- Supports a sloping panel and the front end of a collecting bin's floor, on the deck of a small rover. One stands near each side.
- Datum: front edge of the deck, and its top face.
- Sloping panel: its flat underside runs from 158.5 back and 10 up to 249.5 back and 112 up.
- Bin floor: underside 18 up, starting 206 back.
- The bin's opening starts 245 back. Cubes of 50 mm come down through it, so hardly anything may stand behind that line above the bin floor.
- Deck: 6 mm plywood, which can be slotted.
- Load: a 1 kg steel cube set down on the bin floor, or dropped 120 mm if it slips.
- Rain may run through the bin.
- Four needed a year.

One flat piece can hold both neighbours, so I cut it from 6 mm plywood and glue it to them.

The foot is a bar 18 mm high that ends 250 mm back. The bin floor lies on it for the last 44 mm. From the foot an arm rises along the underside of the sloping panel and touches it from 18 to 104 mm up, which gives a long glue line. The arm measures 28 mm along the deck, or 21 mm square to the slope.

Near the top the arm's rear edge turns upright at 248 mm. It stands only 3 mm behind the start of the opening, so a cube coming down does not catch on it.

A single 30 mm tab at 225 mm, under the part that carries the bin floor, locates the gusset in the deck. The shape is the same for left and right. Paint protects the edges from water.

CAD program (build123d, mm):

```python
"""Gusset, drawn flat: x runs back from the deck's front edge, y up from its top face."""

import math
from build123d import *

T = 6
TAB = 30
NOSE_Y = 154
NOSE_H = 14
CREST_Y = 245
SIDE_H = 116
SLOPE = math.degrees(math.atan2(SIDE_H - NOSE_H, CREST_Y - NOSE_Y))
BIN_H = 18
GUSSET_W = 28
GUSSET_END_Y = 250
GUSSET_TAB_Y = 225


def tabs(points, length=TAB, angle=0):
    """Tabs that stand one sheet proud of the edge that the points lie on."""
    with Locations(*points):
        Rectangle(length, 2 * T, rotation=angle)


run = 1 / math.tan(math.radians(SLOPE))
foot = NOSE_Y - NOSE_H * run + T / math.sin(math.radians(SLOPE))
under = lambda height: foot + height * run
top = SIDE_H - 2 * T
with BuildPart() as gusset:
    with BuildSketch():
        Polygon((under(BIN_H), 0), (GUSSET_END_Y, 0), (GUSSET_END_Y, BIN_H), (under(BIN_H) + GUSSET_W, BIN_H),
                (under(top) + T, top - (GUSSET_W - T) / run), (under(top) + T, top), (under(top), top), (under(BIN_H), BIN_H), align=None)
        tabs([(GUSSET_TAB_Y, 0)])
    extrude(amount=T)

result = gusset.part
```
